Each camera station of a shelf-scanning robot hangs between two 20 mm square uprights, 210 mm apart between centres, and this piece carries it. The datum is midway between the uprights, on their inner faces. A camera hood with its seal needs 36 mm up to the tower's skin, whose inner face is 20 mm outside the datum. Looking outward 30 mm ahead are a colour camera, 53 mm up, with a 28 mm lens and M3 threads on a 32 mm square, and an upright depth camera, 28 mm down, with two M3 threads 45 mm apart and a 12 × 10 mm plug 51 mm above its middle. The hood has a moulding stub 4 mm up. A processor board with holes 46 × 78 mm apart sits 48 mm behind. All weigh about 0.4 kg and must keep their aim while driving. There are 86 mm free above and below. Annual quantity: 300.

The hood fixes the shape. It needs 36 mm and the skin gives 20 mm, so the mounting face must lie 16 mm inside the uprights. A hat section does this in one piece: a web set back 16 mm, and two flanges that lie on the uprights. The folds run upright, so they don't stiffen the 2 mm aluminium sheet across its span: there the web bends as a flat strip, 150 mm wide and 184 mm long. That still keeps the cameras' aim. With its ends free to turn and all 0.4 kg in the middle, its stiffness is 48 × 70,000 × 100 / 184³ = 54 N/mm, so a shake of 1 g bends it by less than 0.1 mm and tilts a camera by less than 0.1°.

It is laser cut and folded, 230 mm long and 150 mm high. That height reaches 6 mm beyond the centres of the upper camera screws. Four clinch nuts, 210 × 110 mm apart, take screws through drilled uprights, so the holes set height and roll and nobody has to adjust a station.

The web has a 29 mm hole for the lens, a slot of 11 × 18 mm for the depth camera's plug and an 8 mm hole for the hood's stub. Pressed-in standoffs carry the processor on the back, away from the optics.

The model, in build123d:

```python
"""Station bracket."""

from functools import cache
from build123d import *

SIDES = (1, -1)
CORNERS = [(sx, sy) for sx in SIDES for sy in SIDES]
CLEAR = {3: 3.4, 4: 4.5, 5: 5.5, 6: 6.6, 8: 9}
CLINCH_HOLE = {3: 4.2, 4: 5.4, 5: 6.4, 8: 10.5}
STANDOFF_D = 4.2
COVER_T = 2
DEPTH_CAMERA = (90, 25, 25)
DEPTH_SCREW_X = 22.5
DEPTH_PLUG = (12, 10, 12)
DEPTH_PLUG_SLOT = (18, 11)
DEPTH_PLUG_X = (DEPTH_CAMERA[0] + DEPTH_PLUG[0]) / 2
BOARD_EDGE = 5
TOWER_W = 270
SKIN_T = 2.5
PROFILE = 20
UPRIGHT_X, UPRIGHT_Y = TOWER_W / 2 - SKIN_T - PROFILE / 2, 105
STATION_Y = -30
HOOD_DEEP = 34
HOOD_WALL = 3
HOOD_GATE_Y, GATE_HOLE = 4, 8  # the stub of the hood's sprue stands in a hole of the bracket
SEAL_T, SEAL_SQUEEZE = 3, 1
BRACKET_H, BRACKET_WEB, BRACKET_SCREW_Z = 150, 92, 55
COLOUR_Z = 53
COLOUR_SCREWS = 32
LENS_D = 28
DEPTH_Z = -28
PROCESSOR_Y = 48
PROCESSOR = (56, 88)
WEB_X = TOWER_W / 2 - SKIN_T - (SEAL_T - SEAL_SQUEEZE) - HOOD_DEEP


def grid(centre, across, along):
    """The four corners of a rectangle."""
    return [(centre[0] + sx * across / 2, centre[1] + sy * along / 2) for sx, sy in CORNERS]


def pair(centre, dx=0, dy=0):
    return [(centre[0] + s * dx, centre[1] + s * dy) for s in SIDES]


def board_holes(size, centre=(0, 0)):
    return grid(centre, size[0] - 2 * BOARD_EDGE, size[1] - 2 * BOARD_EDGE)


def holes(d, places, depth=None):
    with Locations(*places):
        Hole(d / 2, depth)


def folded(plane, t, *points, inside=None):
    """Section of a folded sheet along its middle line; the inside radius is one thickness unless given."""
    with BuildSketch(plane) as section:
        with BuildLine():
            FilletPolyline(*points, radius=(inside or t) + t / 2)
        trace(line_width=t)
    return section.sketch


def plug_slot(camera):
    """The way for a depth camera's plug, in the wall that the camera stands on."""
    with BuildSketch(Plane(camera)) as slot:
        with Locations((DEPTH_PLUG_X, 0)):
            RectangleRounded(*DEPTH_PLUG_SLOT, 2)
    return slot.sketch


@cache
def make_station_bracket():
    """Spans the two uprights on the shelf side. X runs along the robot, Y up, Z toward the shelf from the web's face."""
    web, flange, end = -COVER_T / 2, UPRIGHT_X - PROFILE / 2 - WEB_X - COVER_T / 2, UPRIGHT_Y + PROFILE / 2
    with BuildPart() as bracket:
        extrude(folded(Plane.XZ, COVER_T, (-end, flange), (-BRACKET_WEB, flange), (-BRACKET_WEB, web), (BRACKET_WEB, web), (BRACKET_WEB, flange), (end, flange)), BRACKET_H / 2, both=True)
        holes(CLINCH_HOLE[3], grid((0, 0), 2 * UPRIGHT_Y, 2 * BRACKET_SCREW_Z))
        holes(STANDOFF_D, board_holes(PROCESSOR, (PROCESSOR_Y, 0)))
        holes(GATE_HOLE, [(STATION_Y, HOOD_GATE_Y)])
        camera_holes(STATION_Y, CLEAR[3])
    return bracket.part


def camera_holes(x, colour_hole):
    holes(LENS_D + 1, [(x, COLOUR_Z)])
    extrude(plug_slot(Pos(x, DEPTH_Z) * Rot(0, 0, 90)), 2 * HOOD_WALL, both=True, mode=Mode.SUBTRACT)
    holes(colour_hole, grid((x, COLOUR_Z), COLOUR_SCREWS, COLOUR_SCREWS))
    holes(CLEAR[3], pair((x, DEPTH_Z), 0, DEPTH_SCREW_X))


result = make_station_bracket()
```
